- Seals the joint between the barrel and the large cone of a cyclone dust collector. A leak here lifts chips into the filters.
- It lies between two flat steel flanges, 760 mm outside and 680.4 mm bore.
- Twelve M8 bolts stand on a 720 mm circle. In each quarter they are at -7°, 7° and 45°.
- Round each bolt is a steel washer, 20 mm across and 2 mm thick. The flanges close on these washers.
- The washers must stay in place while the barrel is lowered on.
- Suction inside: up to 3.6 kPa. Dry wood dust, indoors.
- 400 a year.

The flanges stop 2 mm apart, so the seal must be thicker than that and soft. I use 3 mm foam, which the bolts squeeze by a third. The washers set that squeeze, however hard someone tightens.

The ring covers the full flange face, 760 mm outside and 680.4 mm inside. Its twelve holes are 19.5 mm, half a millimetre smaller than the washers. The foam grips each washer, and gasket and washers go on as one piece. About 10 mm of foam is left on either side of each hole, over three times the thickness, so the ring doesn't tear when it is handled.

It is cut from sheet with a steel-rule die, which makes the outline and all the holes in one stroke.

CAD program (CadQuery, mm):

```python
"""Support gasket."""

import cadquery as cq

GASKET = 3
STOP_HOLE = 19.5
SEAM = 0.2  # root gap of a weld
BARREL_D = 680
BARREL_FLANGE = (760, BARREL_D + 2 * SEAM, 720, 12)
SUPPORT_FLANGE = (*BARREL_FLANGE[:3], 4, -7, 7, 45)  # four groups, with bolts at these angles


def flange(size, t, hole):
    outer, inner, bolt_circle, groups, *angles = size
    piece = cq.Workplane("XY").circle(outer / 2).circle(inner / 2).extrude(t)
    for angle in angles:
        piece = (
            piece.polarArray(bolt_circle / 2, angle, 360, groups)
            .circle(hole / 2)
            .cutThruAll()
        )
    return piece


size = SUPPORT_FLANGE

result = flange(size, GASKET, STOP_HOLE)
```
